Where a window robot's safety rope leaves the body, it would chafe on the edge of a hard plastic hole and let rain in. This part lines that hole.

- Rope: braided polyester, 6 mm, running level along x.
- Wall: its outer face leans 17° from upright, inward toward the top, and meets the rope's axis at x = −130.0. It is 2.1 mm thick, measured square to its face. In plan it bulges outward, with a radius of 63.5 mm at the rope's height.
- Hole: 8 mm across, bored along the rope's axis and not square to the wall.
- The pull of a fall goes into a washer further inside; here the rope only has to be steadied.
- It is fitted from outside by hand, before the rope.
- Sun, rain and frost; 30,000 a year.

No fall load comes through here, so softness and weather resistance decide: EPDM, pressed round a pin that forms the bore.

The groove has to lean with the wall, or one flange would gape. It is 2.2 mm wide, square to the wall, and its floor is 8.08 mm across, a light squeeze in the 8 mm hole. Both flanges are 10 mm across and so overlap the hole's edge by about 1 mm. The groove is flat and doesn't follow the wall's bulge: at its two sides the outer flange can stand off the wall by up to 0.2 mm, and there the squeeze in the hole has to keep the rain out. The inner one is only 1.1 mm thick, so that it folds through the hole from outside. The outer one ends square to the rope, at x = −132.8, with a 0.8 mm round on its edge; it is therefore thicker at the top than at the bottom. The bore is 5.7 mm, which grips the 6 mm rope lightly and leaves no open gap for rain.

The part in CadQuery (millimetres):

```python
"""Rope grommet."""

import cadquery as cq
from math import cos, radians, sin, tan

END_X = 66.5
HALF_W = 65.5
SEAM_Z = 48
COVER_LEAN = 17
ROPE_D = 6
ROPE_Z = 54.6
COLLAR_D = 10
COLLAR_END = -132.8
GROMMET_BORE = 5.7


def make_rope_grommet():
    """Along x, with its origin on the rope's axis; its groove leans with the cover's end wall."""
    lean = radians(COVER_LEAN)
    wall = cq.Plane(
        origin=(-END_X - HALF_W + (ROPE_Z - SEAM_Z) * tan(lean), 0, 0),
        xDir=(0, 1, 0),
        normal=(cos(lean), 0, -sin(lean)),
    )
    end = cq.Workplane("YZ", origin=(COLLAR_END, 0, 0))

    collar = end.circle(COLLAR_D / 2).extrude(10).faces("<X").edges().fillet(0.8)
    beyond = cq.Workplane(wall).workplane(offset=3.3).rect(40, 40).extrude(20)
    core = end.circle(ROPE_D / 2 + 1.04).extrude(12)
    groove = cq.Workplane(wall).rect(40, 40).extrude(2.2).cut(core)
    bore = end.circle(GROMMET_BORE / 2).extrude(12)

    return collar.cut(beyond).cut(groove).cut(bore)


result = make_rope_grommet()
```
